This body houses the sprung socket at one end of a UV-C tube. Origin: the lamp's axis at its cap face; z points into the lamp, x toward the supporting bracket.

- Socket: 28 mm body with a key 3 mm wide and 3 mm proud, at 45° from x; its rear is at z −23 and must be able to go back 5 mm.
- Spring behind it: 19 mm outside, 27 mm long as fitted, up to 20 N.
- Lead: 2.6 mm, leaves along the axis at the rear.
- Retaining collar: sits on the body at z −11, with 3.2 mm holes at (22, ±10).
- Bracket: flat face at x 29, 33 mm wide, with 3.8 mm holes at z −21 and −42.

End before z −61, where a plate passes. The lamp weighs about 160 g. Expect strong UV-C, and 320 pieces a year.

Bores along one axis, screw holes across it and a keyed pocket would need a mould with side cores, which 320 pieces a year don't repay. I print it in PA12 powder, which insulates and needs no supports, and make it black against the UV-C.

The section is a D: 16.5 mm radius round the lamp, flat at x 29 for the bracket. The socket's bore is 28.6 mm and runs to z −28, which gives the 5 mm of travel; its thinnest wall is 2 mm. A 21 mm bore below takes the spring down to z −50, and a 6 mm hole passes the lead. The body ends at z −60, with one lower edge cut away at a slant.

Screws tap straight into the nylon: 2.3 mm pilots for the collar, 2.8 mm for the bracket, 11.5 mm deep. Two pockets behind the bracket remove thick material and leave a 7 mm rib for the lower screw.

CAD program (build123d, mm):

```python
"""Holder."""

from build123d import *

HANGING = (Align.CENTER, Align.CENTER, Align.MAX)
HOLDER_R, HOLDER_BACK, HOLDER_TOP, HOLDER_END, HOLDER_CHAMFER = 16.5, 29, 11, 60, (18, 10)
COLLAR_CORNER = 2
COLLAR_SCREWS = [(22, -10), (22, 10)]
SOCKET_D = 28
SOCKET_KEY = 3
KEY_TURN = 45
SOCKET_PLAY = 0.3
SOCKET_ROOM, SPRING_ROOM, SPRING_SEAT, LEAD_HOLE = 28, 21, 50, 6
HOLDER_SCREWS, HOLDER_PILOT, COLLAR_PILOT, PILOT_DEPTH = (21, 42), 2.8, 2.3, 11.5
HOLDER_CORE, HOLDER_CORE_AT, HOLDER_CORE_DEPTH = (11, 28), (9, 44), 17
SIDES = (1, -1)


def facing(origin, way, across=(1, 0, 0)):
    return Plane(origin, x_dir=across, z_dir=way).location


def holder_outline(z):
    with BuildSketch(Plane.XY.offset(z)) as outline:
        Circle(HOLDER_R)
        Rectangle(HOLDER_BACK, 2 * HOLDER_R, align=(Align.MIN, Align.CENTER))
        fillet(outline.vertices().group_by(Axis.X)[-1], COLLAR_CORNER)
    return outline.sketch


with BuildPart() as holder:
    extrude(holder_outline(-HOLDER_END), amount=HOLDER_END - HOLDER_TOP)
    with BuildSketch(Plane.XZ), Locations((-HOLDER_R, -HOLDER_END)):
        Polygon((0, 0), (HOLDER_CHAMFER[0], 0), (0, HOLDER_CHAMFER[1]), align=None)
    extrude(amount=HOLDER_R, both=True, mode=Mode.SUBTRACT)
    with BuildSketch():
        Circle(SOCKET_D / 2 + SOCKET_PLAY)
        with Locations(Rot(0, 0, KEY_TURN)):
            Rectangle(SOCKET_D / 2 + SOCKET_KEY + SOCKET_PLAY, SOCKET_KEY + 2 * SOCKET_PLAY, align=(Align.MIN, Align.CENTER))
    extrude(amount=-SOCKET_ROOM, mode=Mode.SUBTRACT)
    Cylinder(SPRING_ROOM / 2, SPRING_SEAT, align=HANGING, mode=Mode.SUBTRACT)
    Hole(LEAD_HOLE / 2)
    with Locations(*[(x, y, -HOLDER_TOP) for x, y in COLLAR_SCREWS]):
        Hole(COLLAR_PILOT / 2, PILOT_DEPTH)
    with Locations(*[facing((HOLDER_BACK, 0, -drop), (1, 0, 0), (0, 1, 0)) for drop in HOLDER_SCREWS]):
        Hole(HOLDER_PILOT / 2, PILOT_DEPTH)
    with BuildSketch(Plane.YZ.offset(HOLDER_BACK)), Locations(*[(way * HOLDER_CORE_AT[0], -HOLDER_CORE_AT[1]) for way in SIDES]):
        RectangleRounded(*HOLDER_CORE, 2)  # cored out behind the bracket
    extrude(amount=-HOLDER_CORE_DEPTH, mode=Mode.SUBTRACT)

result = holder.part
```
